On each flank of an underwater vehicle's nose a metal rub rail lies in a recess between the upper and lower shells. Design the piece that forms the recess's floor and holds the shells' edges. X runs aft from the vehicle's tip, heights from its axis.

The rail's inner face starts at x 572, 227.5 mm off the axis. Going forward it runs straight for 16 mm, bends inward on a radius of 1,050 mm through 15°, runs straight for 10 mm, then bends on 500 mm through another 15°. Its M6 screws stand 50, 180 and 340 mm along it and enter a beam whose face lies parallel, 10 mm further in. The shells are 5 mm thick, follow half an ellipsoid, 520 mm long and 232.5 mm in radius, from x 40 to 560, run on straight at that radius, and end 23 mm above and below the axis. Their M5 screws stand at x 235, 400 and 545, 36 mm above and below. Behind x 578 the recess must be closed flush, up to x 635; a frame ring stands inside from x 615. Forward the recess ends 394 mm along the rail, where two fork plates come out to the hull. Knocks on the rail pass into the beam. Twenty-four a year.

Two curved surfaces meet in this piece, the rail's bend and the shells' ellipsoid, and only 24 are made a year. Printing it in PA12 powder needs no mould and gives both surfaces directly; it is then painted.

A web 10 mm thick fills the space between rail and beam, so a knock goes through it in compression. Three 6.6 mm holes let the rail's screws pass into the beam. The web is 45.5 mm high, which leaves 0.25 mm to each shell edge.

Wings stand above and below it only where the shells have screws: six blocks, each 40 mm long, shaped to the shells' inside. Each has a 6 mm hole, 12 mm deep, for a melted-in M5 insert 8 mm long, because threads cut in nylon would wear as the shells come off. At the aft end a curved land fills the recess flush with the hull.

The piece is symmetrical about the axis's level, so one shape turned over serves both flanks.

The part in CadQuery (millimetres):

```python
"""Cheek. The floor of a rail's recess; its wings take the shells' screws."""

import math
import cadquery as cq

R = 232.5
WALL = 5
INNER = R - WALL
SEAM = 0.25  # each side of a skin joint
NOSE_TIP, NOSE_END = 40, 560
BODY_START = 635
RING_T = 20
RIM_Z = 23
RECESS, CHEEK_NOSE = (186, 578), 392
RAIL_END = 572
RAIL_RUN = ((16, 0), (1050, 15), (10, 0), (500, 15), (32, 0))  # forward from its end: (length, 0) or (radius, angle)
RAIL_SCREWS = (50, 180, 340)
CHEEK_WEB, CHEEK_WING, CHEEK_WING_L, CHEEK_H, CHEEK_SCREW_X, CHEEK_SCREW_Z = 10, 18, 40, 48, (235, 400, 545), 36
CLEAR = {3: 3.4, 4: 4.5, 5: 5.5, 6: 6.6, 8: 9, 10: 11}
INSERT_L = 8


def sin(a):
    return math.sin(math.radians(a))


def cos(a):
    return math.cos(math.radians(a))


def polar(r, angle):
    return r * cos(angle), r * sin(angle)


def nose_radius(x):
    return R * math.sqrt(1 - (max(NOSE_END - x, 0) / (NOSE_END - NOSE_TIP)) ** 2)


def on_nose(x, z):
    r = nose_radius(x)
    slope = (R / (NOSE_END - NOSE_TIP)) ** 2 * max(NOSE_END - x, 0) / r
    y = math.sqrt(r**2 - z**2)
    return cq.Plane(origin=(x, y, z), normal=(-slope, y / r, z / r))


def on_rail(s, inset=0):
    """The point in plan, and the heading, s forward of the starboard rail's end and inset behind its inner face."""
    x, y, heading = RAIL_END, INNER, 0
    for size, angle in (*RAIL_RUN, (math.inf, 0)):
        run = min(s, size * math.radians(angle) if angle else size)
        if angle:
            after = heading + math.degrees(run / size)
            x, y, heading = x - size * (sin(after) - sin(heading)), y - size * (cos(heading) - cos(after)), after
        else:
            x, y = x - run * cos(heading), y - run * sin(heading)
        s -= run
    return x + inset * sin(heading), y - inset * cos(heading), heading


def rail_face(s):
    x, y, heading = on_rail(s)
    return cq.Plane(origin=(x, y, 0), normal=(-sin(heading), cos(heading), 0))


RAIL_BREAKS = [sum(size * math.radians(a) if a else size for size, a in RAIL_RUN[:k]) for k in range(1, len(RAIL_RUN) + 1)]


def bore(plane, d, depth, under=0):
    """A hole's cutter, from its mouth under the plane down that plane's z."""
    return cq.Workplane(plane).workplane(offset=3 - under).circle(d / 2).extrude(-(depth + 3))


def rail_line(plan, stations, inset):
    """Draws the rail's curve through stations of it."""
    for a, b in zip(stations, stations[1:]):
        p, m, q = (on_rail(s, inset) for s in (a, (a + b) / 2, b))
        plan = plan.lineTo(*q[:2]) if abs(q[2] - p[2]) < 1e-6 else plan.threePointArc(m[:2], q[:2])
    return plan


def rail_band(start, end, outer, inner):
    """The strip in plan between two curves that follow the rail; a negative start lies aft of the rail's end."""
    stations = [start, *[s for s in RAIL_BREAKS if start < s < end], end]
    plan = cq.Workplane("XY").moveTo(*on_rail(start, outer)[:2])
    plan = rail_line(plan, stations, outer).lineTo(*on_rail(end, inner)[:2])
    return rail_line(plan, stations[::-1], inner).close()


def nose_curve(inset):
    a = NOSE_END - NOSE_TIP
    points = []
    for t in range(0, 91, 5):
        nx, ny = -R * cos(t), a * sin(t)
        n = math.hypot(nx, ny)
        points.append((NOSE_END - a * cos(t) - inset * nx / n, R * sin(t) - inset * ny / n))
    return points


def nose_body(inset, end):
    """The nose, inset under its skin: an ellipse, laid out in arcs."""
    points = nose_curve(inset)
    profile = cq.Workplane("XY").moveTo(*points[0])
    for k in range(0, len(points) - 1, 2):
        profile = profile.threePointArc(points[k + 1], points[k + 2])
    return profile.lineTo(end, R - inset).lineTo(end, 0).close().revolve(360, (0, 0, 0), (1, 0, 0))


web, aft = RIM_Z - SEAM, BODY_START - RING_T - SEAM
land = math.degrees(web / R)

wing = (
    cq.Workplane("XY", origin=(0, 0, web))
    .pushPoints([(x, 0) for x in CHEEK_SCREW_X])
    .rect(CHEEK_WING_L, 2 * R + 10)
    .extrude(CHEEK_H - web)
    .intersect(rail_band(RAIL_END - aft, CHEEK_NOSE, -WALL, CHEEK_WING).extrude(R))
    .intersect(nose_body(WALL, BODY_START + 10))
)
for x in CHEEK_SCREW_X:
    wing = wing.cut(bore(on_nose(x, CHEEK_SCREW_Z), 5 + 1, INSERT_L + 4, under=WALL))

skin = (
    cq.Workplane("YZ", origin=(RECESS[1], 0, 0))
    .moveTo(*polar(INNER, -land))
    .threePointArc((INNER, 0), polar(INNER, land))
    .lineTo(*polar(R, land))
    .threePointArc((R, 0), polar(R, -land))
    .close()
    .extrude(BODY_START - SEAM - RECESS[1])
)

cheek = (
    wing.union(wing.mirror("XY"))
    .union(rail_band(RAIL_END - aft, CHEEK_NOSE, 0, CHEEK_WEB).extrude(web, both=True))
    .union(skin)
)
for s in RAIL_SCREWS:
    cheek = cheek.cut(bore(rail_face(s), CLEAR[6], CHEEK_WEB + 1))

result = cheek
```
